- What it does: centres the hidden end of a telescope's inner tube inside the outer tube, in the upper arm of a motion-measuring suit.
- Datum: the inner tube's end face.
- Inner tube: 15.9 mm outside, ground. The part travels with it.
- Outer tube: reamed to 18 mm; the stroke is 80 mm.
- A 6 mm hardened pin is fixed across the inner tube, 6 mm from the datum. On one side it stands out into a slot of the outer tube and carries the twist; on the other it ends inside the inner tube.
- Side load up to 151 N; the pin's own load must not reach this part.
- Play in the outer tube about 0.1 mm. Runs dry, indoors.
- Quantity: 40 a year.

Only 1.05 mm lies between the two tubes, so this is a thin ring that has to slide dry: acetal, turned from rod.

It is pressed onto the inner tube. The bore is 15.87 mm, for 0.03 mm of grip. The outside should grow by about as much, so it is turned to 17.87 and ends near 17.9, which leaves 0.1 mm in the 18 mm bore.

A length of 12 mm puts the pin in the middle, with 2.95 mm of ring on each side of its hole. The pressure is 151/(17.9 × 12) = 0.7 MPa.

The hole is 6.1 mm, so the pin passes with play and hands its load straight from tube to slot. It goes through one side only, since the pin's other end stays inside the tube. The bore has a 0.3 mm lead-in at the end that goes onto the tube first.

The model, in build123d:

```python
"""Upper slider. The bush that is pressed on the telescope's inner end; the guide pin stands in its hole.

X runs along the tube, with x = 0 on the pin's axis. The inner tube's end face, the datum, lies at x = -6."""

from build123d import *

LEAD_IN = 0.3
TUBE_D = 16
OUTER_BORE = 18
INNER_D = TUBE_D - 0.1
SLIDE_PLAY = 0.1
SLIDER_PRESS = 0.03
BUSH_LONG = 12
UPPER_PIN = (6, 18)
UPWARD = (Align.CENTER, Align.CENTER, Align.MIN)


def half_section(points, axis=Axis.Z):
    """The face to revolve, from (radius, place along the axis)."""
    corners = [(r, 0, h) if axis == Axis.Z else (h, r, 0) for r, h in points]
    return Face(Wire.make_polygon(corners))


def ring_points(bore, outside, start, end, edge=0.0):
    """Half section of a ring, its outer edges broken."""
    r = outside / 2
    rim = [(r - edge, start), (r, start + edge), (r, end - edge), (r - edge, end)] if edge else [(r, start), (r, end)]
    return [(bore / 2, start), *rim, (bore / 2, end)]


UPPER_SLIDER = (INNER_D - SLIDER_PRESS, OUTER_BORE - SLIDE_PLAY - SLIDER_PRESS)
SLIDER_HOLE_PLAY = 0.1

*outside, (r, mouth) = ring_points(*UPPER_SLIDER, -BUSH_LONG / 2, BUSH_LONG / 2, LEAD_IN)
with BuildPart() as slider:
    revolve(half_section([*outside, (r + LEAD_IN, mouth), (r, mouth - LEAD_IN)], Axis.X), Axis.X)
    Cylinder((UPPER_PIN[0] + SLIDER_HOLE_PLAY) / 2, OUTER_BORE, align=UPWARD, mode=Mode.SUBTRACT)

result = slider.part
```
